- Two jobs: hold down a hatch on a drone's body, and carry a small antenna deck above it.
- Datum is the hatch's top face. An M3 stud stands 6 mm out of it.
- The deck's underside lies 38 mm up. An M3 screw comes down through the deck and reaches 10 mm below that face.
- To open the hatch, the user lifts off the deck and then removes this part from above with an ordinary hand tool. An autopilot and its leads stand close by, so there is no room for a spanner at the side.
- Load: receiver and antenna, a few newtons.
- Outdoors, and light.
- 1,200 a year.

The load is tiny, so access decides the shape. A hexagonal post would save the broaching, and a nut driver would turn it from above, but a driver for 5.5 mm across flats is itself some 8 mm wide and comes down among the leads. This one is plain round bar with a socket for a 3 mm hex key in its top, hidden under the deck, and the key stays within the post's own 5 mm.

It is turned from 5 mm 6061 bar, faced to 38 mm and anodised. The lower end is tapped M3 for 7 mm, so the 6 mm stud can't bottom before the hatch is tight.

The upper end has to take both key and screw. A 3.1 mm pilot, 3 mm deep, clears the way for broaching a hexagon 2.5 mm deep, and the M3 thread continues to 11 mm. The 10 mm screw so still has 7 mm of thread. The hexagon's corners leave 0.77 mm of wall, and only they stand outside the pilot, so the post is for light tightening.

CAD program (CadQuery, mm):

```python
"""Deck post. Screws onto a standoff's stud, and so holds the hatch."""

import math

import cadquery as cq

M3 = 3
M3_CORE = 2.5
TAP_DEPTH, DRILL_DEPTH = 7, 8  # blind M3 holes
DECK_POST_D = 5
DECK_POST_L = 38
POST_KEY, POST_PILOT, POST_TAP = (3, 2.5), (3.1, 3), 11  # a 3 mm key drives each deck post, under the deck


def tapped(d=M3, core=M3_CORE, thread=TAP_DEPTH, depth=DRILL_DEPTH):
    """A blind tapped hole, from z = 0 downward."""
    hole = cq.Workplane("XY").circle(d / 2).extrude(-thread)
    return hole.union(cq.Workplane("XY").circle(core / 2).extrude(-depth))


lower, upper = tapped(), tapped(thread=POST_TAP, depth=POST_TAP + 1)
top = cq.Workplane("XY", origin=(0, 0, DECK_POST_L))
pilot = top.circle(POST_PILOT[0] / 2).extrude(-POST_PILOT[1])
key = top.polygon(6, POST_KEY[0] / math.cos(math.pi / 6)).extrude(-POST_KEY[1])

post = (
    cq.Workplane("XY")
    .circle(DECK_POST_D / 2)
    .extrude(DECK_POST_L)
    .cut(lower.rotate((0, 0, 0), (1, 0, 0), 180))
    .cut(upper.translate((0, 0, DECK_POST_L)))
    .cut(pilot)
    .cut(key)
)

result = post
```
